The granite slab of our wafer inspection stage can't hold a thread of its own, so please design a piece that gives it one for M12 screws.

Each slab has nine blind holes for it, 25 mm across and 40.5 mm deep. Three underneath take isolators, four underneath take lifting bars, and two on top take transport locks. Whatever is bolted on must bear on the granite itself, so the piece may not stand proud of the hole's mouth.

The lifting bars run under the slab and carry its weight themselves. To be safe, each piece must still stand a quarter of the stage's weight, rounded up to 700 kg × 9.81 / 4 = 1.7 kN, straight out of the hole. The stage stands in a cleanroom at 20 °C, where nothing may rust or need oil. We use 360 a year.

Granite would chip at a thread, so a steel plug with the thread in it is bonded into the hole with epoxy. It is round and needed 360 times a year, which suits turning from bar. Stainless 303 cuts freely and needs no plating against rust.

- **Outside:** 24.8 mm across leaves 0.1 mm of epoxy all round. At 40 mm long it can sit 0.5 mm below the granite, so the bolted part clamps on stone.
- **Bond:** about 35 mm of the length keeps its full diameter. 1,700 N / (π × 24.8 × 35 mm) = 0.6 MPa, which is low for epoxy. Tightening pulls harder, as the screw draws the sunk insert toward the bolted part. At 30 N m that is about 30 N m / (0.2 × 0.012 m) = 12,500 N, or 4.6 MPa, which a structural epoxy still holds with a good margin. The 80 N m usual for an M12 steel screw would bring 12 MPa, too near its limit, so tighten these screws to 30 N m at most.
- **Grooves:** two, 2 mm wide and 0.8 mm deep, lie 20 and 30 mm from the mouth. Epoxy sets in them and still holds the insert against the 1.7 kN if the bond to the steel lets go, at 1,700 N / (2 × π × 24.8 × 2 mm) = 5.5 MPa. It can't stand in for the bond under a tightened screw, whose 12,500 N would bring 40 MPa.
- **Thread:** M12, 24 mm deep. The core hole ends at 29.25 mm, and the solid floor behind it keeps epoxy out of the thread.

The model, in FreeCAD:

```python
"""Mounting insert."""

import FreeCAD as App
import Part
from FreeCAD import Vector

PITCH = {3: 0.5, 4: 0.7, 5: 0.8, 6: 1, 8: 1.25, 10: 1.5, 12: 1.75}
INSERT_GLUE = 0.2
INSERT_BEVEL = 0.5
INSERT_GROOVES, INSERT_GROOVE_W, INSERT_GROOVE_DEPTH = (0.5, 0.75), 2, 0.8  # at these shares of the length
MOUNT_INSERT = (25, 40, 12)


def tapped(part, size, depth):
    """The core hole goes three pitches past the thread."""
    thread = Part.makeCylinder(size / 2, depth)
    core = Part.makeCylinder((size - PITCH[size]) / 2, depth + 3 * PITCH[size])
    return part.cut(thread).cut(core)


def granite_insert(hole, length, size):
    """Mouth at z = 0. Two grooves key it into the epoxy."""
    radius = (hole - INSERT_GLUE) / 2
    body = Part.makeCylinder(radius, length)
    rims = [e for e in body.Edges if isinstance(e.Curve, Part.Circle)]
    body = body.makeChamfer(INSERT_BEVEL, rims)
    for share in INSERT_GROOVES:
        base = Vector(0, 0, share * length - INSERT_GROOVE_W / 2)
        ring = Part.makeCylinder(radius + INSERT_GROOVE_DEPTH, INSERT_GROOVE_W, base)
        ring = ring.cut(Part.makeCylinder(radius - INSERT_GROOVE_DEPTH, INSERT_GROOVE_W, base))
        body = body.cut(ring)
    return tapped(body, size, 2 * size)


result = granite_insert(*MOUNT_INSERT)
Part.show(result)
```
